A welding positioner's boom swings between two upright side plates, 410 mm apart inside. This is the far one; 40 are needed a year. Positions are from its lower rear corner, x forward and z up, in mm.

- Boom pin, 30 diameter, at (264, 458). It pushes upward with about 6 kN and must not turn: a 6 x 6 key, 10 long, sits on its forward side and reaches 17.5 from the pin's centre.
- Two stand posts, outer edges at x 0 and 1,000. M8 bolts at x 25, 75, 925 and 975, z 36.
- Welded to the inner face: a floor plate at z 12 to 18, a 40 x 120 cross tube centred at (350, 78), and a shelf with its top at z 460.
- An M5 cap screw at (393.5, 50), inside the base, must be reached with its key from outside.
- Work turns overhead from z 548 up while the table is level. Tipped right back, the fixture can meet the base; that axis is driven by eye, and its current trip then stops it.
- Hands touch the edges.

The plate needs height only at the pin and length only along the floor, so it is an L: 1,000 long, 500 high, 298 wide at the top, with a leg that tapers toward the toe. I cut it by laser from 10 mm S355. The hole's 1 mm lead-in and the 2 mm chamfer on the pin's end leave 7 mm to bear, so the pin presses on the hole with about 6,000 / (30 x 7) = 29 MPa.

Welding pulls the two plates about, so the pivot is reamed in line with the other plate afterwards. The keyway is broached then too, to 17.8 mm from the centre, which leaves the key 0.3 mm. The post holes are 9 mm for M8. A 12 mm hole lets the lock screw and its key through. The outer corners are rounded, up to R85, and the cut outline is broken 0.3 mm on both sides.

The part in FreeCAD (millimetres):

```python
"""Far side plate, drawn flat: y is the brief's z plus 462, and the outer face lies on z = 0."""

import math

import FreeCAD as App
import Part
from FreeCAD import Vector

BAR_W, BAR_T = 100, 20  # flat bar of posts and rails
RAIL_SPAN = 900
GRID = 50
POST_TOP_ROW = 600
BOLTED_ROW = 5
CASTOR_H = 128
RAIL_TOP = CASTOR_H + BAR_T
PLATE_T = 10
BASE_L = RAIL_SPAN + BAR_W
BASE_H = 500
BASE_Z = 462  # lower edge of the side plates
UPRIGHT_W, KNEE, TOE_H = 298, (415, 170), 96
TOE_R, KNEE_R, BROW_R, BACK_R = 85, 50, 55, 85
PIVOT_X, PIVOT_Z = 264, 920
KEY_HOLE_D = 12  # lets a lock screw and its key through a wall
LIFT_FOOT = (410, 512)
PIVOT_D = 30
PIN_KEY = 6
PIN_KEY_DEEP = 3.5
KEY_PLAY = 0.3
LEAD_IN = 1
EDGE_BREAK = 0.3  # on the cut edges that a hand meets
PIN_LOCK = 16.5
CLEAR = {3: 3.4, 4: 4.5, 5: 5.5, 6: 6.6, 8: 9, 10: 11, 12: 13.5}


def rounded(corners):
    """A face from its corners (x, y, radius)."""
    points = [Vector(x, y, 0) for x, y, radius in corners]
    arcs = []
    for i, (x, y, radius) in enumerate(corners):
        corner = points[i]
        back = (points[i - 1] - corner).normalize()
        ahead = (points[(i + 1) % len(points)] - corner).normalize()
        half = back.getAngle(ahead) / 2
        inward = (back + ahead).normalize()
        reach = radius / math.tan(half)
        middle = corner + inward * (radius / math.sin(half) - radius)
        arcs.append((corner + back * reach, middle, corner + ahead * reach))
    edges = []
    for i, (start, middle, end) in enumerate(arcs):
        edges.append(Part.LineSegment(arcs[i - 1][2], start).toShape())
        edges.append(Part.Arc(start, middle, end).toShape())
    return Part.Face(Part.Wire(edges))


def break_edges(sheet, thick):
    """Chamfers the cut outline on both sides of the sheet."""
    rims = [e for e in sheet.Edges if abs(e.CenterOfMass.z - thick / 2) > thick / 4]
    return sheet.makeChamfer(EDGE_BREAK, rims)


COLUMNS = (-GRID / 2, GRID / 2)
BOLT_Z = RAIL_TOP + POST_TOP_ROW - BOLTED_ROW * GRID
PIN_KEY_FLOOR = PIVOT_D / 2 - PIN_KEY_DEEP
KEYWAY_TO = PIN_KEY_FLOOR + PIN_KEY + KEY_PLAY

top = BASE_Z + BASE_H
outline = rounded([(0, BASE_Z, 3), (BASE_L, BASE_Z, 3), (BASE_L, BASE_Z + TOE_H, TOE_R),
                   (KNEE[0], BASE_Z + KNEE[1], KNEE_R), (UPRIGHT_W, top, BROW_R), (0, top, BACK_R)])
plate = break_edges(outline.extrude(Vector(0, 0, PLATE_T)), PLATE_T)

keyway = Part.makeBox(KEYWAY_TO, PIN_KEY, PLATE_T, Vector(PIVOT_X, PIVOT_Z - PIN_KEY / 2, 0))
key_hole = Part.makeCylinder(KEY_HOLE_D / 2, PLATE_T, Vector(LIFT_FOOT[0] - PIN_LOCK, LIFT_FOOT[1], 0))
pivot = Part.makeCylinder(PIVOT_D / 2, PLATE_T, Vector(PIVOT_X, PIVOT_Z, 0))
lead_in = Part.makeCone(PIVOT_D / 2, PIVOT_D / 2 + LEAD_IN, LEAD_IN, Vector(PIVOT_X, PIVOT_Z, PLATE_T - LEAD_IN))
posts = [Part.makeCylinder(CLEAR[8] / 2, PLATE_T, Vector(BAR_W / 2 + end + x, BOLT_Z, 0))
         for end in (0, RAIL_SPAN) for x in COLUMNS]

for hole in [keyway, key_hole, pivot, lead_in] + posts:
    plate = plate.cut(hole)

result = plate.removeSplitter()
Part.show(result)
```
